Please design the front end of a 28 mm square stepper motor. The datum is the front of the stator stack, and forward is positive.

The stack has a ground 16 mm bore, and the rotor ends 1 mm inside it. The front bearing, 5 x 13 x 4 mm, lies from 0.5 to 4.5 mm. Ahead of it go a wave washer, 0.6 mm high when loaded with 7 N, and a 0.3 mm shim of 10 x 12.9 mm. The bearing must run true to the stator bore within 0.02 mm. Coil formers fill a ring from 17.7 to 24.1 mm across flats, up to 3.8 mm forward.

The 5 mm shaft ends at 17 mm and must stand 10 mm beyond a NEMA 11 face: pilot 22 x 2 mm, M2.5 on a 23 mm square. Screws on that square reach 3 mm in from the front, and the motor's own four M2.5 ties reach 3 mm in from behind. Torque on the joint is 0.07 N m. We make 4,000 a year.

The shaft length puts the mounting face at 7 mm. The cap is die-cast in A380, because the cored ring round the bearing would be slow to mill. The casting leaves 0.4 mm on the faces that matter, and these are then turned.

A 15.99 mm spigot, 0.6 mm long, is a push fit in the stator's bore. It stops 0.4 mm short of the rotor. The 13 mm bearing pocket is turned in the same chucking, so the two are concentric. It ends at 5.4 mm, which makes room for bearing, washer and shim.

The ring for the coils is 5 mm deep and 25 mm across flats, with 3° of draft. This leaves 1.5 mm side walls and a 2 mm floor.

The corner holes are tapped M2.5 right through. The screws from each end then share one thread, with 1 mm between their tips. The pilot is turned to 21.97 mm, so it enters a 22 mm recess.

The model, in CadQuery:

```python
"""Front cap."""

import math

import cadquery as cq

FRAME = 28
FRAME_R = 2.5
COVER_H = 15
REAR_H = 8
STACK_H = 18
FRONT_H = 7
Z_REAR = COVER_H
Z_STACK = Z_REAR + REAR_H
Z_FRONT = Z_STACK + STACK_H
SPIGOT_PLAY = 0.03
CAP_SPIGOT_PLAY = 0.01  # the caps are a push fit in the stator's bore, H6/js6, which lines up the rotor's bearings
LEAD_IN = 0.3
EDGE = 0.15
OUTER_DRAFT = 1
INNER_DRAFT = 3
CAST_STOCK = 0.4
CAST_R = 0.8
M25 = 2.5
MOTOR_BEARING = (5, 13, 4, 7.6)  # 695
SHEET_T = 0.5
STATOR_BORE = 16
POLES = 8
TIE_SQUARE = 23  # NEMA 11
CUP_SHEETS = 15
MAGNET_T = 1
SPACER_L = 1.5
WAVE_ROOM = 0.6
PRELOAD_SHIM = (10, 12.9, 0.3)  # picked, from none to 0.7 thick, by the front bearing's height over the stack
ROTOR_L = 2 * CUP_SHEETS * SHEET_T + MAGNET_T
Z_ROTOR = Z_STACK + (STACK_H - ROTOR_L) / 2
Z_FRONT_BEARING = Z_ROTOR + ROTOR_L + SPACER_L
CAP_FLOOR = 2
COIL_ROOM_AF, COIL_ROOM_R = 25, 2
CAP_BOSS_D, CAP_SPIGOT_L = 16.6, 0.6
CAP_SPIGOT_D = STATOR_BORE - CAP_SPIGOT_PLAY
CAP_HOLE_D = 8.5
PILOT_D, PILOT_H = 22, 2  # NEMA 11
Z_WAVE = Z_FRONT_BEARING + MOTOR_BEARING[2] + WAVE_ROOM
FRONT_POCKET_Z = Z_WAVE + PRELOAD_SHIM[2] - Z_FRONT


def octagon(across_flats, corner):
    radius = across_flats / 2 / math.cos(math.pi / POLES)
    return cq.Sketch().regularPolygon(radius, POLES, 180 / POLES).vertices().fillet(corner)


def frame_outline(size, corner):
    """The motor's square."""
    return cq.Sketch().rect(size, size).vertices().fillet(corner)


def coil_room(z, depth):
    """The cored ring between a cap's wall and its bearing boss, from the open face at z."""
    plane = cq.Workplane("XY", origin=(0, 0, z))
    boss = plane.circle(CAP_BOSS_D / 2).extrude(depth, taper=-INNER_DRAFT)
    return (
        plane.placeSketch(octagon(COIL_ROOM_AF, COIL_ROOM_R))
        .extrude(depth, taper=INNER_DRAFT)
        .cut(boss)
        .faces(">Z").edges().fillet(CAST_R)
    )


pocket, pilot, top = MOTOR_BEARING[1], PILOT_D - SPIGOT_PLAY, FRONT_H + PILOT_H

# The casting is FRAME wide at its raw face, CAST_STOCK below the finished one
drawn_in = CAST_STOCK * math.tan(math.radians(OUTER_DRAFT))
body = (
    cq.Workplane("XY")
    .placeSketch(frame_outline(FRAME - 2 * drawn_in, FRAME_R - drawn_in))
    .extrude(FRONT_H, taper=OUTER_DRAFT)
    .cut(coil_room(-CAST_STOCK, FRONT_H - CAP_FLOOR + CAST_STOCK))
)

pilot_disc = (
    cq.Workplane("XY", origin=(0, 0, FRONT_H))
    .circle(pilot / 2)
    .extrude(PILOT_H)
    .faces(">Z").edges().chamfer(LEAD_IN)
)

spigot = (
    cq.Workplane("XY")
    .circle(CAP_SPIGOT_D / 2)
    .extrude(-CAP_SPIGOT_L)
    .faces("<Z").edges().chamfer(EDGE)
)

# Bearing pocket with its lead-in, and the drafted hole for the shaft
hole_top = top + CAST_STOCK
hole_r = CAP_HOLE_D / 2 + (hole_top - FRONT_POCKET_Z) * math.tan(math.radians(INNER_DRAFT))
bore = (
    cq.Workplane("XZ")
    .polyline([
        (0, -CAP_SPIGOT_L),
        (pocket / 2 + LEAD_IN, -CAP_SPIGOT_L),
        (pocket / 2, -CAP_SPIGOT_L + LEAD_IN),
        (pocket / 2, FRONT_POCKET_Z),
        (hole_r, FRONT_POCKET_Z),
        (CAP_HOLE_D / 2, hole_top),
        (0, hole_top),
    ])
    .close()
    .revolve(360, (0, 0, 0), (0, 1, 0))
)

cap = (
    body.union(pilot_disc)
    .union(spigot)
    .cut(bore)
    .faces(">Z").workplane(origin=(0, 0, 0))
    .rect(TIE_SQUARE, TIE_SQUARE, forConstruction=True)
    .vertices()
    .hole(M25)
)

result = cap
```
